A suction bed is a bonded sandwich: a lower aluminium skin, a 15 mm core, and perforated upper plates. Lengthwise ribs divide the core into chambers and close its front and rear. Each rib fits between end bars whose inner faces are 1900 mm apart. Measured from the bed's centre line, one rib lies at y = 0, where the upper plates of two chambers meet, and one along each outer edge at y = ±540 mm. One chamber may be at 300 mbar of vacuum while its neighbour is open, and no air may pass between them. The yearly number is 600.

Height and length follow from the core and the end bars: 15 mm and 1900 mm. What remains is the width, and the glue decides that. On the middle rib two upper plates meet, and each needs a land to seal on. With 20 mm each gets 10 mm, and the outer ribs give their plate the full 20.

Strength hardly matters. A vacuum of 0.03 MPa on a 15 mm high side pushes with 0.45 N per millimetre of length, shared by two glue lines 20 mm wide: about 0.01 MPa.

So it is plain 20 x 15 mm flat bar in 6063-T6, sawn to length, with no holes that could leak. Aluminium also expands with the skins, so a warm room doesn't load the bond or bow the bed.

The model, in CadQuery:

```python
"""Long bar."""

import cadquery as cq

HALF_BED = 970
BAR = 20
BAR_H = 15

result = cq.Workplane("XY").box(2 * (HALF_BED - BAR), BAR, BAR_H)
```
